Each of the two hot ends in a 3D printer's head hangs from this part, which must also shed the 4 to 5 W that climb from the heater, into fan-blown air at 50 °C. Measured down from the top of the head's roof, on the hot end's vertical axis, the roof is 9 mm thick with a 12 mm bore, a 12 × 16 mm ring 1 mm thick lies under it, and an M4 set screw clamps from the side at 4.5 mm; a titanium heat break comes up from below, with an M6 thread from 66.5 to 55.5 mm and a blunt 4.8 mm end at 52.5 mm, on which a 4 mm PTFE liner from above must land centrally. On one hot end the ring is a wave washer that needs 0.5 mm of upward float under a block lying on the roof; the head's front wall is 8.5 mm from the axis, and 1,200 pieces are made a year.

Everything here is round about one axis, so the part is turned in one piece from aluminium 6061-T6, which conducts heat well.

The front wall limits the body to 16 mm diameter, with 0.5 mm to spare. Thirteen grooves 2.5 mm wide leave twelve fins of 1.5 mm, with 12 × 350 = 4,200 mm² of surface. The core is 9 mm, so 1.5 mm of wall remains round the M6 thread. The temperature it settles at is to be tested.

On top, an 11.97 mm spigot slides in the roof's bore and gives the set screw a plain face. It ends 0.5 mm below the roof's top, which is the float that the wave washer needs.

The heat break tightens against the floor of a 14 mm deep socket. Above it the bore is 4.1 mm for 22 mm, to centre the liner, then 4.5 mm so that the liner slides in easily. It may lie 0.25 mm off centre in the wider bore, and the narrower one takes it only within 0.05 mm, so it could catch on a square ledge between them. A 60° cone, 0.35 mm high, therefore leads it from 4.5 down to 4.1 mm.

CAD program (CadQuery, mm):

```python
"""Heat sink. Its z runs up from its lower end, which hangs 66.5 below the top of the head's roof; HEAD_TOP and SINK_Z are heights over the nozzles' tips."""

import cadquery as cq

HEAD_TOP = 86
SINK_Z = 19.5
SINK_BORE = 12
FIN_GAP = 2.5
LINER_BORE = 4.1
LINER_FREE = 4.5
LINER_SEAT = 36
LINER_LEAD = (LINER_FREE - LINER_BORE) / 2 * 3 ** 0.5  # height of the 60 degree cone that leads the liner into its narrower bore
HOT_THREAD = 6
SINK_SOCKET = 14
SINK_RING, SINK_FLOAT, HEAD_ROOF = 1, 0.5, 9


def turned(profile):
    """Revolves a half section of (diameter, z) points about z."""
    return cq.Workplane("XZ").polyline([(d / 2, z) for d, z in profile]).close().revolve(360, (0, 0), (0, 1))


top, fin_d, root_d, fins, pitch, spigot = HEAD_TOP - SINK_FLOAT - SINK_Z, 16, 9, 13, 4, HEAD_ROOF + SINK_RING - SINK_FLOAT
sink = turned([(HOT_THREAD, 0), (fin_d, 0), (fin_d, top - spigot), (SINK_BORE - 0.03, top - spigot), (SINK_BORE - 0.03, top - 0.5), (SINK_BORE - 1, top),
               (LINER_FREE, top), (LINER_FREE, LINER_SEAT + LINER_LEAD), (LINER_BORE, LINER_SEAT), (LINER_BORE, SINK_SOCKET), (HOT_THREAD, SINK_SOCKET)])  # bored for the PTFE liner
for z in range(pitch, fins * pitch + 1, pitch):
    sink = sink.cut(cq.Workplane("XY", origin=(0, 0, z)).circle(fin_d / 2 + 1).circle(root_d / 2).extrude(FIN_GAP))

result = sink
```
